- Drives the output gear of a metal-geared micro servo: the hardest-worked small gear in it.
- Runs on a fixed Ø1.2 mm pin, between the end of another pinion (z = 0) and the case's ceiling at z = 6.1. About 0.25 mm of end play is wanted.
- Its own driven wheel, brass, hole Ø2.0, 1.3 thick, has its upper face at z = 1.35.
- Output gear: 30 teeth, module 0.3, 25 degrees, shifted inward by 0.2 module, 6.0 mm away, z = 1.7 to 4.5, able to rise 0.2.
- Torque at stall 79 mN m, repeated often; greased.
- 300,000 are needed yearly. Bores this small can't be ground in the shop.

With 40 teeth over the 6.0 mm centres, 10 remain for the pinion. At stall they carry 79 / 1.5 = 53 N, friction included, so this is steel: 42CrMo4, turned from tempered bar, drilled, reamed and hobbed. Hardening afterwards is ruled out, as the bore couldn't be trued.

The teeth are shifted outward by 0.2 module, which clears undercutting at 25 degrees. Turning the blank to 3.66 mm leaves lands of about 0.12 mm on the tips.

The toothed part is 4.5 mm long although the output gear is only 2.8 mm wide. Its upper end serves as the thrust face under the ceiling, so no spacer is needed, and the end play comes to 0.25 mm.

Below the shoulder a stem 2.03 mm across and 1.35 mm long is pressed into the wheel and stands 0.05 mm out of it, so the stem, not the brass, rubs on the pinion beneath. The bore is 1.22 mm.

The model, in FreeCAD:

```python
"""Third pinion. z = 0 is the shoulder that the wheel is pressed against, at z = 1.35 in the brief."""

import FreeCAD as App
import Part
from FreeCAD import Vector
from math import acos, cos, degrees, radians, sin, tan

UPPER_SEAM = 14.7
GAP = 0.15
BACKLASH, FAST_BACKLASH = 0.015, 0.035  # off each gear's teeth; more off wheels 1 to 3, whose play hardly reaches the horn


class Gear:
    def __init__(self, module, teeth, shift, foot, face, pressure_angle=20, stub_d=0, backlash=BACKLASH):
        self.module = module
        self.teeth = teeth
        self.shift = shift
        self.foot = foot  # height of the teeth's lower end in the case
        self.face = face
        self.pressure_angle = pressure_angle
        self.stub_d = stub_d  # outside diameter, where the teeth are cut short
        self.backlash = backlash

        self.pitch_r = module * teeth / 2
        self.tip_r = stub_d / 2 or self.pitch_r + module * (shift + 1)
        self.root_r = self.pitch_r + module * (shift - 1.25)
        self.top = foot + face


MODULE = 0.3  # the shop's finest hob; the first three stages would be module 0.2
WHEEL_GAP = 0.35  # between wheels that overlap: more than the lower one can rise
WHEEL_1 = Gear(MODULE, 31, -0.55, UPPER_SEAM + GAP, 0.6, backlash=FAST_BACKLASH)
PINION_1 = Gear(MODULE, 8, 0.55, WHEEL_1.top, 1.25, stub_d=3.24)
WHEEL_2 = Gear(MODULE, 32, -0.55, WHEEL_1.top + WHEEL_GAP, 0.6, backlash=FAST_BACKLASH)
WHEEL_3 = Gear(MODULE, 32, -0.55, WHEEL_2.top + WHEEL_GAP, 1.3, backlash=FAST_BACKLASH)
PINION_3 = Gear(MODULE, 10, 0.2, WHEEL_3.top, 4.5, 25, stub_d=3.66)  # the last stage has 25 degree teeth, for their broad root
RUNNING_PLAY, BORE_CHAMFER = 0.02, 0.12  # of every journal in its bore, on the diameter; lead-in of the pinions
PIN_D = 1.2
PIN_BORE = PIN_D + RUNNING_PLAY
SEAT_D = 2
PRESS = 0.03
EDGE = 0.1
SEAT_FOOT_3 = PINION_1.top


def polar(r, angle):
    return Vector(r * cos(radians(angle)), r * sin(radians(angle)), 0)


def gear_outline(gear):
    """Involute teeth, the first one on +x."""
    pressure = radians(gear.pressure_angle)
    base_r = gear.pitch_r * cos(pressure)
    thickness = gear.module * (radians(90) + 2 * gear.shift * tan(pressure)) - gear.backlash

    def flank_point(r, side):
        # radial below the base circle
        roll = acos(min(base_r / r, 1))
        return polar(r, side * degrees(thickness / (2 * gear.pitch_r) + tan(pressure) - pressure - tan(roll) + roll))

    radii = [base_r, (base_r + gear.tip_r) / 2, gear.tip_r]
    right_points = [flank_point(r, -1) for r in radii]
    left_points = [flank_point(r, 1) for r in reversed(radii)]
    right = Part.BSplineCurve()
    right.interpolate(right_points)
    left = Part.BSplineCurve()
    left.interpolate(left_points)

    pitch = 360 / gear.teeth
    right_root = flank_point(gear.root_r, -1)
    left_root = flank_point(gear.root_r, 1)
    next_root = App.Rotation(Vector(0, 0, 1), pitch).multVec(right_root)
    tooth = [
        Part.LineSegment(right_root, right_points[0]).toShape(),
        right.toShape(),
        Part.Arc(right_points[-1], Vector(gear.tip_r, 0, 0), left_points[0]).toShape(),
        left.toShape(),
        Part.LineSegment(left_points[-1], left_root).toShape(),
        Part.Arc(left_root, polar(gear.root_r, pitch / 2), next_root).toShape(),
    ]
    edges = [e.rotated(Vector(0, 0, 0), Vector(0, 0, 1), i * pitch) for i in range(gear.teeth) for e in tooth]
    return Part.Face(Part.Wire(edges))


gear = PINION_3
seat_foot = SEAT_FOOT_3
bore = PIN_BORE
seat_length = gear.foot - seat_foot

stub = gear_outline(gear).extrude(Vector(0, 0, gear.face))
seat = Part.makeCylinder((SEAT_D + PRESS) / 2, seat_length, Vector(0, 0, -seat_length))
seat = seat.makeChamfer(EDGE / 2, [e for e in seat.Edges if e.CenterOfMass.z < -0.9 * seat_length])
stub = stub.fuse(seat).removeSplitter()
stub = stub.cut(Part.makeCylinder(bore / 2, gear.top - seat_foot, Vector(0, 0, -seat_length)))
stub = stub.cut(Part.makeCone(bore / 2, bore / 2 + BORE_CHAMFER, BORE_CHAMFER, Vector(0, 0, gear.face - BORE_CHAMFER)))

result = stub
Part.show(result)
```
